If control fails, the piston of an electric leg runs into the end of its barrel with 12 J, and a cushion on the piston's top face must stop it; 360 a year. The face is 54 mm across, and a hexagonal rod, 41 mm across flats, rises from its centre. An acetal sleeve around the piston, 54 to 59.8 mm in diameter, ends level with the face and must be kept from sliding off. The barrel's bore is 60 mm. The stop is a flat ring with a 49 mm hole, 11 mm above the face at the end of normal travel, and it must not be touched there. Grease is present.

With 11 mm of room and 1 mm to stay free, the cushion is 10 mm thick. Squeezed by 40% it gives 4 mm, so 12 J asks a mean force of 3 kN. Only the part outside the stop's 49 mm hole is pressed, about 580 mm², or 5 MPa. That calls for hard rubber: NBR of 90 Shore A, which also stands grease. The squeeze at impact is to be tested.

It is a plain flat ring cut from sheet, so it needs no mould, and it is glued to the piston. The outside is 56 mm, which laps 1 mm over the acetal sleeve to hold it and leaves 2 mm all round for the rubber to bulge. The hole is a hexagon of 41.4 mm, since a round hole clear of the rod's corners would leave much less face to glue.

CAD program (build123d, mm):

```python
"""Upper bumper."""

import math
from build123d import *

UPPER_BUMPER = (56, 10)
ROD_FLATS = 41


def sin(degrees):
    return math.sin(math.radians(degrees))


def cos(degrees):
    return math.cos(math.radians(degrees))


def ring(radius, count, start=0):
    return [(radius * cos(start + 360 * k / count), radius * sin(start + 360 * k / count)) for k in range(count)]


def hexagon(flats):
    return ring(flats / 2 / cos(30), 6)


d = UPPER_BUMPER[0]
flats = ROD_FLATS + 0.4
thick = UPPER_BUMPER[1]

with BuildPart() as washer:
    with BuildSketch():
        Circle(d / 2)
        Polygon(*hexagon(flats), align=None, mode=Mode.SUBTRACT)
    extrude(amount=thick)

result = washer.part
```
